Please design the rasping surface of a cabasa. Ten loops of 6 mm steel balls lie round it, and the player drags them over it in both directions. The rasp must be even, with no bump anywhere.

Take the lower wooden disc's inner face as zero. The upper disc's inner face is at 46 mm. Each disc has a ring groove 2.5 mm deep, between diameters 87.56 and 92.36 mm, filled with elastic adhesive. The piece stands on the lower groove's floor but mustn't touch the upper one, or that disc won't seat. The groove walls move up to 0.8 mm a side with humidity and mustn't reach the piece.

Sound ports in the discs extend to 40 mm from the axis; keep clear of them. The shortest loop is 312 mm round its ball centres and must still run freely.

Loads are a 150 N squeeze by the palm and a 2 N·m twist. Hands are sweaty. Volume is 10,000 a year, for an instrument that costs 16 USD to make.

Bare metal under sweaty hands suggests stainless 304. Milling ribs into tube is slow at this volume, so 0.46 mm strip is embossed flat, rolled round, laser welded and passivated.

An 89.5 mm bore puts the wall in the middle of the grooves, with 0.97 mm free on each side. The height is 50.5 mm: 2.5 mm in the lower groove, 2.0 mm in the upper, and 0.5 mm of end room.

There are 82 ribs along the axis, 0.5 mm high, with 0.6 mm crests and 45° flanks. At 3.5 mm pitch a 6 mm ball drops about 0.4 mm between crests and never touches the valley. The seam lies flush in a valley, so no ball meets it.

Over the ribs the cylinder measures 91.4 mm. A loop needs 306 mm there, 6 mm less than the shortest one. The ribs stop 3.25 mm from each edge, outside the grooves.

The part in CadQuery (millimetres):

```python
"""Ribbed cylinder. A strip, rolled round. Its ends are butt welded flush in the valley at +x.

The origin is on the axis at mid-height, so the lower disc's inner face lies at z = -22.75. The upper disc is toward +z.
"""

import cadquery as cq

SPAN = 46  # between the discs: the nested loops, and room for one of them to slip past its neighbours
GROOVE_DEPTH = 2.5
SHELL_BORE = 89.5
SHEET = 0.46
END_PLAY = 0.5  # in the top disc's groove, so that the disc can seat
RIBS = 82
RIB_H = 0.5
RIB_W = 0.6  # across the crest
RIB_L = 43
SHELL_H = SPAN + 2 * GROOVE_DEPTH - END_PLAY
WALL_R = (SHELL_BORE + SHEET) / 2  # to the middle of the sheet


def emboss(crest):
    """A rib with flanks of 45 degrees, so far above the middle of the sheet."""
    height = RIB_H + SHEET / 4
    return (
        cq.Workplane("XY", origin=(0, 0, crest - height))
        .slot2D(RIB_L + 2 * height, RIB_W + 2 * height)
        .extrude(height, taper=45)
        .rotate((0, 0, 0), (0, 1, 0), 90)
    )


def ring(rib):
    """The rib, all round the wall."""
    return (
        cq.Workplane("XY")
        .polarArray(WALL_R, 180 / RIBS, 360, RIBS)
        .eachpoint(lambda loc: rib.val().moved(loc))
    )


shell = (
    cq.Workplane("XY")
    .circle(SHELL_BORE / 2 + SHEET)
    .circle(SHELL_BORE / 2)
    .extrude(SHELL_H / 2, both=True)
    .union(ring(emboss(RIB_H + SHEET / 2)))
    .cut(ring(emboss(RIB_H - SHEET / 2)))
)

result = shell
```
